A gripper's wedge mechanism is open at the top and needs a lid against chips and knocks. Datum: the gripper's axis at the body's top face, z up, jaws along y.
- The body has a round recess, 50 mm across and 1.5 mm deep, with M4 threads at x ±18 mm. Nothing but the screw heads may stand above the top face.
- Two jaws, 12.7 mm wide, pass through the lid's plane. Their inner ends stand 12 mm from the axis when closed and 16 mm when open. Lower noses run on inwards beneath, 1 mm under the recess's floor level.
- The wedge rises to 2.3 mm below the top face.
- It comes off whenever switches are set, so it must be easy to remove and refit.
- Hot chips and coolant; 400 a year.

DC01 sheet, 1.5 mm thick, fills the recess flush and takes hot chips better than plastic would. The wedge still stops 0.8 mm below it. The outline is flat, so it is laser-cut, tumbled to take off the burrs, and blackened.

At 49.6 mm across it has 0.2 mm of room all round and lifts out easily. Two notches, 13.6 mm wide, pass the jaws with about 0.44 mm on each side. Pushed straight against the recess's wall, the cover keeps about 0.24 mm from a jaw. But the screws have 0.25 mm of play in their holes, so it can also turn by about 0.8°, which moves the notches' outer ends 0.33 mm sideways. Push and turn together can take up about 0.42 of the 0.44 mm, so the notches must be centred on the closed jaws before the screws are tightened. The notches start 11.4 mm from the axis, 0.6 mm short of the closed jaws. When the jaws open, their noses still lie under the gap.

Two 4.5 mm holes take M4 screws across the jaw line, where the sheet isn't notched.

The part in FreeCAD (millimetres):

```python
"""Cover. Origin: on the gripper's axis, on the cover's underside, 1.5 mm below the body's top face."""

import FreeCAD as App
import Part
from FreeCAD import Vector

COVER_D, COVER_T, NOTCH_W, NOTCH_Y = 49.6, 1.5, 13.6, 11.4
COVER_SCREW_D, COVER_SCREW_X = 4, 18
CLEAR = {3: 3.4, 4: 4.5, 6: 6.4}  # screw holes to ISO 273: M3 and M4 of the medium series, M6 of the fine

# The disc's seam lies in a notch, so that each outer arc stays one face
cover = Part.makeCylinder(COVER_D / 2, COVER_T).rotated(Vector(0, 0, 0), Vector(0, 0, 1), 90)

notch = Part.makeBox(NOTCH_W, COVER_D, COVER_T, Vector(-NOTCH_W / 2, NOTCH_Y, 0))
hole = Part.makeCylinder(CLEAR[COVER_SCREW_D] / 2, COVER_T, Vector(COVER_SCREW_X, 0, 0))
for angle in (0, 180):
    for tool in (notch, hole):
        cover = cover.cut(tool.rotated(Vector(0, 0, 0), Vector(0, 0, 1), angle))

result = cover
Part.show(result)
```
